Under a robot mop's chassis a pinion turns the large ring that carries the wet pad. Heights are from the underside of the shaft's lower bush (bronze, 3 x 6 mm), down is negative.

- Shaft end: steel, 2.6 mm, knurled, from -0.4 to -4.6. The pinion is pressed on from below and also stops the shaft from rising.
- Ring: ABS, 131 external teeth, module 1, 20°, shift -0.35, axis 71.0 mm away. Its teeth reach from -7.4 to -1.6, and the ring floats 1.2 mm up and down from there.
- The ring's floor under the mesh rises to -6.2 at the highest.
- 8 mN m in use at 375 rpm, 80 mN m if the pad jams.
- Water, detergent and lint get in.

With 131 teeth at 71.0 mm there is room for 11 here. So few would be undercut, so the profile is shifted by +0.35, which the ring's -0.35 balances. Acetal is moulded for it: it takes up little water and slides well on ABS.

The teeth are 4 mm high. They overlap the ring's by 3 mm at working height, and by 1.8 mm when the ring hangs lowest. Jammed in that position, a tooth sees 80 / 5.5 = 14.5 N and 14.5 / (1.8 × 1 × 0.3) = 27 MPa.

A solid pinion would be over 3 mm thick and would sink as it cools. A ring-shaped recess from above leaves a 4.9 mm hub, a 1.1 mm wall under the teeth and a 2 mm floor. The hub stands 0.3 mm above the teeth, so only the hub can touch the bush. Its 2.52 mm bore grips the knurled 2.6 mm end.

The model, in OpenSCAD:

```openscad
// Ring pinion, upright. z = 0 is its lower face, at -4.6 from the bush's underside.
//
// FLOOR_UNDER (the bush's underside) and RING_SHAFT_Z (the shaft's lower end) are heights above the ground.

$fn = 96;

WALL = 2;
DRAFT = 1;
RIB_DRAFT = 0.6;
LEAD_IN = 0.3;
FLOOR_UNDER = 16;
PRESSURE = 20;
BACKLASH = 0.2;
SMALL_SHIFT = 0.35;  // for pinions under 12 teeth
TENON_BORE = 2.52;
RING_SHAFT_Z = 11.4;
RING_PINION_LONG = FLOOR_UNDER - 0.3 - RING_SHAFT_Z;
RING_MODULE = 1;
RING_PINION_TEETH = 11;
FLANK_STEPS = 8;
DEG = 180 / PI;
eps = 0.01;

function lean(height, angle = DRAFT) = abs(height) * tan(angle);

function polar(r, angle) = [r * cos(angle), r * sin(angle)];

// The centre of the circle through three points.
function centre(a, b, c) =
    let (u = b - a, v = c - a)
    a + [v.y * (u * u) - u.y * (v * v), u.x * (v * v) - v.x * (u * u)] / (2 * cross(u, v));

// Points on the arc from a through b to c.
function arc(a, b, c) =
    let (m = centre(a, b, c), p = a - m, q = c - m, sweep = atan2(cross(p, q), p * q))
    [for (i = [0 : FLANK_STEPS])
        let (t = sweep * i / FLANK_STEPS)
        m + [p.x * cos(t) - p.y * sin(t), p.x * sin(t) + p.y * cos(t)]];

// A round boss, d across at its tip, sunk by eps into the floor at its root.
module stud(d, tip_z, root_z, angle = RIB_DRAFT) {
    root_r = d / 2 + lean(root_z - tip_z, angle);
    rotate_extrude()
        polygon([[0, root_z - eps], [root_r, root_z - eps], [root_r, root_z], [d / 2, tip_z], [0, tip_z]]);
}

// A bore with a lead-in at both mouths.
module bore(d, z0, z1) {
    r = d / 2;
    mouth = r + LEAD_IN + eps;
    rotate_extrude()
        polygon([
            [0, z0 - eps], [mouth, z0 - eps], [r, z0 + LEAD_IN],
            [r, z1 - LEAD_IN], [mouth, z1 + eps], [0, z1 + eps]
        ]);
}

function involute(angle) = tan(angle) * DEG - angle;

// Half the angle that a tooth takes at radius r, without backlash.
function half_tooth(teeth, gear_module, shift, r) =
    let (base = gear_module * teeth / 2 * cos(PRESSURE))
    (90 + 2 * shift * tan(PRESSURE) * DEG) / teeth + involute(PRESSURE) - involute(acos(min(base / r, 1)));

// The outline of an involute gear with a tooth on +x.
module spur(teeth, gear_module, shift = 0, backlash = BACKLASH) {
    pitch = gear_module * teeth / 2;
    root = pitch + gear_module * (shift - 1.25);
    tip = pitch + gear_module * (shift + 0.9);
    start = max(root, pitch * cos(PRESSURE));
    flank = [for (r = [start, (start + tip) / 2, tip])
        [r, half_tooth(teeth, gear_module, shift, r) - backlash / 4 / pitch * DEG]];
    polygon([
        for (k = [0 : teeth - 1])
            let (
                at = 360 * k / teeth,
                up = [for (f = flank) polar(f[0], at - f[1])],
                down = [for (f = flank) polar(f[0], at + f[1])]
            )
            each concat(
                [polar(root, at - flank[0][1])],
                arc(up[0], up[1], up[2]),
                arc(down[2], down[1], down[0]),
                [polar(root, at + flank[0][1])]
            )
    ]);
}

module pinion() {
    difference() {
        union() {
            difference() {
                linear_extrude(RING_PINION_LONG - 0.3)
                    spur(RING_PINION_TEETH, RING_MODULE, SMALL_SHIFT);
                translate([0, 0, WALL])
                    cylinder(h = 4, r1 = 3.5, r2 = 3.5 + lean(4));
            }
            stud(4.9, RING_PINION_LONG, WALL);
        }
        bore(TENON_BORE, 0, RING_PINION_LONG);
    }
}

pinion();
```
